Two live copper arms bring 6.5 kA to a furnace coil. They stick out side by side and would shake at twice the supply's frequency and sag under their cables. They need to be tied to each other and to an insulating post on the coil's support.

- Datum: the level tops of two stud heads, one on each arm, 98.3 mm apart. Heads 28 mm across; M10 threads 50 mm long above them; locknuts 13.5 mm high.
- The post's end face is vertical and lies midway between the arms, 22.5 mm from the plane of the studs. Its M10 hole, 20 mm deep, is 17 mm above the datum.
- Between the arms: 2400 V.
- Forces: 20 N magnetic, and 0.2 kN of cable weight on each arm, in any direction as the furnace tilts.
- Warm, dusty air.

60 a year.

The tie spans the full voltage, so it is one solid block of G10, sawn from bar and drilled in a jig from two sides.

It measures 130 × 45 × 35. The 35 height and a 13.5 nut use 48.5 of the studs' 50. The 45 depth puts its face against the post. The 130 length leaves about 10 beyond each 11 mm stud hole.

A third 11 mm hole crosses the block in the middle, 17 up, for the bolt into the post. An M10 × 65 with 4.2 of washers reaches about 16 into the thread. Between this hole and each stud hole 38 mm of laminate remain, and the stud heads are 70 apart along the underside.

The load is slight: 0.4 kN on a 45 long bolt hole is under 1 MPa. Stiffness and insulation set the size.

The part in FreeCAD (millimetres):

```python
"""Lead cleat. A block that ties the two arms, with a cross hole for the bolt that draws it onto the post. Its underside, z = 0, lies on the stud heads."""

import math
import FreeCAD as App
import Part
from FreeCAD import Vector

COIL_TUBE = (30, 30, 4, 0)
METRIC = {4: (7, 2.8, 3.2, 0.7, 4.5), 5: (8, 3.5, 4.7, 0.8, 5.5), 6: (10, 4, 5.2, 1, 6.6), 8: (13, 5.3, 6.8, 1.25, 9),
          10: (16, 6.4, 8.4, 1.5, 11), 12: (18, 7.5, 10.8, 1.75, 13.5), 16: (24, 10, 14.8, 2, 18), 20: (30, 12.5, 18, 2.5, 22), 24: (36, 15, 21.5, 3, 26)}
COIL_R, COIL_TOP, COIL_PITCH = 470, 1843, 54
BAR_TURNS = 2  # from one 6 m length of tube
END_TURNS, MID_TURNS = 2 * BAR_TURNS, 2 * BAR_TURNS + 1
JUNCTIONS = (END_TURNS, END_TURNS + MID_TURNS, END_TURNS + 2 * MID_TURNS)
LEAD_ANGLE = 6
LEAD_X = COIL_R * math.sin(math.radians(LEAD_ANGLE))
TERMINAL_Z = 1322
STAY = (45, 35)
SPACER_BLOCK = (130, *STAY)
STUD_FOOT_T = 3
Y, Z = Vector(0, 1, 0), Vector(0, 0, 1)
SIDES = (1, -1)


def coil_z(angle):
    """Height of the conductor's middle, so many degrees down the helix."""
    return COIL_TOP - COIL_PITCH * angle / 360


def clear(thread):
    return METRIC[thread][4]


def plate(wide, high, thick, holes=()):
    """A rectangular plate centred on z, from z = 0 up; holes: (x, y, d)."""
    flat = Part.makeBox(wide, high, thick, Vector(-wide / 2, -high / 2, 0))
    for x, y, d in holes:
        flat = flat.cut(Part.makeCylinder(d / 2, thick + 2, Vector(x, y, -1), Z))
    return flat


def make_terminal_spacer():
    return plate(*SPACER_BLOCK, [(side * LEAD_X, 0, clear(10)) for side in SIDES])


SPACER_Z = TERMINAL_Z + COIL_TUBE[1] / 2 + STUD_FOOT_T
LEAD_POST_Z = coil_z(360 * JUNCTIONS[1])

cross_hole = Part.makeCylinder(clear(10) / 2, SPACER_BLOCK[1] + 2,
                               Vector(0, -SPACER_BLOCK[1] / 2 - 1, LEAD_POST_Z - SPACER_Z), Y)
cleat = make_terminal_spacer().cut(cross_hole)

result = cleat
Part.show(result)
```
